The left side wall of a breaker's welded mechanism box. Places are y/z in mm, from the truck beam's front face and from the floor.

- Skins, 3 thick, to be welded on. Inner faces: front lip y 12.5, floor z 53, apron y 393, deck z 117, then 216/117, 161/271.5, roof z 488. Inside bend radius 3.
- Lifting bar, 30 thick: 134/456. One side may carry all 150 kg, 1.5 kN.
- Tools and shafts that pass: main shaft's boring tool 141/176, later closed by a plug for a 48 hole; 25 boring bar 78/315; 16 reamer 234/86; 14 shaft 62/255.
- Screws: guard strip M6 80/109, 80/414; shutter bracket M8 283/105, 353/105, into DIN 929 weld nuts inside; board tray M4 50/278, 50/457.
- Options, M4: y 46 at z 164, 213, 263, 403; y 120 at z 238, 279, 367, 403.
- 800 a year, indoors.

The cheek closes the box, and much of the assembly goes on through it or from it. It is one flat plate of S235, laser cut, welded to the skins and powder coated with the frame.

The outline follows the inner faces of the skins, so it also holds them in shape for welding. Its lower front corner is cut off by 4 mm to clear the floor's bend.

At 4 mm thick, the plate gives an M6 screw four turns of thread. So guard strip, board tray and options are screwed straight into tapped holes. The shutter bracket's M8 screws pass through 10.6 mm holes into their weld nuts. For the screws alone 9 mm would do, but that is 1.5 mm too small for the nuts: the centring collar of a DIN 929 M8 nut is 10.5 mm in diameter, and the nut must seat for welding.

The passages are a little larger than what goes through them: 28 mm for the boring bar, 18 mm for the reamer and 15 mm for the shaft.

The lifting hole is 34 mm in diameter and leaves 15 mm of plate above it. All 150 kg on this side give 1.5 kN / (2 x 15 x 4 mm²) = 12.5 MPa in shear.

The model, in CadQuery:

```python
"""Left cheek."""

import math
import cadquery as cq

SKIN, PLATE = 3, 4
FLOOR_Z, DECK_Z, SHOULDER_Z, FRAME_TOP = 50, 120, 272, 491
LIP_Y, WALL_Y, KNEE_Y, APRON_Y = 9.5, 164, 218, 396
BORING_HOLE_D = 28  # a line-boring bar of 25 runs through both cheeks to the cam shaft's seats
WELD_NUT_HOLE_D = 10.6  # seats the centring collar of a DIN 929 M8 nut, 10.5
LEFT_CHEEK_HOLES = [(46, z) for z in (164, 213, 263, 403)] + [(120, z) for z in (238, 279, 367, 403)]  # tapped for options
SHUTTER_SCREWS = [(283, 105), (353, 105)]
STRIP_SCREWS = [(80, 109), (80, 414)]
MAIN = (141, 176)
ROCKER = (234, 86)
CAM = (78, 315)
HALF_SHAFT = (62, 255)
TRAY_SCREWS = [(50, 278), (50, 457)]


def edge_at(corner):
    return cq.selectors.NearestToPointSelector((0, *corner))


def frame_plate(*holes):
    """The plate, with the outline of the skins' inner faces, and its holes."""
    floor, front, top = FLOOR_Z + SKIN, LIP_Y + SKIN, FRAME_TOP - SKIN
    lean = math.atan2(KNEE_Y - WALL_Y, SHOULDER_Z - DECK_Z)  # of the sloping wall, from upright
    apron = (APRON_Y - SKIN, DECK_Z - SKIN)
    knee = (KNEE_Y - SKIN * math.tan((math.pi / 2 - lean) / 2), DECK_Z - SKIN)
    shoulder = (WALL_Y - SKIN, SHOULDER_Z - SKIN * math.tan(lean / 2))
    head = (WALL_Y - SKIN, top)

    plate = (
        cq.Workplane("YZ")
        .polyline([(front, floor + 4), (front + 4, floor), (APRON_Y - SKIN, floor), apron, knee, shoulder, head, (front, top)])
        .close()
        .extrude(PLATE / 2, both=True)
    )
    plate = plate.edges(edge_at(apron) + edge_at(head)).fillet(SKIN)
    plate = plate.edges(edge_at(knee) + edge_at(shoulder)).fillet(2 * SKIN)

    for d, spots in holes:
        plate = plate.cut(cq.Workplane("YZ").pushPoints(spots).circle(d / 2).extrude(PLATE, both=True))
    return plate


def cheek(*holes):
    lifting_hole = (134, 456)
    return frame_plate((34, [lifting_hole]), (48, [MAIN]), (18, [ROCKER]), (6, STRIP_SCREWS), (WELD_NUT_HOLE_D, SHUTTER_SCREWS), *holes)


result = cheek((4, TRAY_SCREWS), (BORING_HOLE_D, [CAM]), (15, [HALF_SHAFT]), (4, LEFT_CHEEK_HOLES))
```
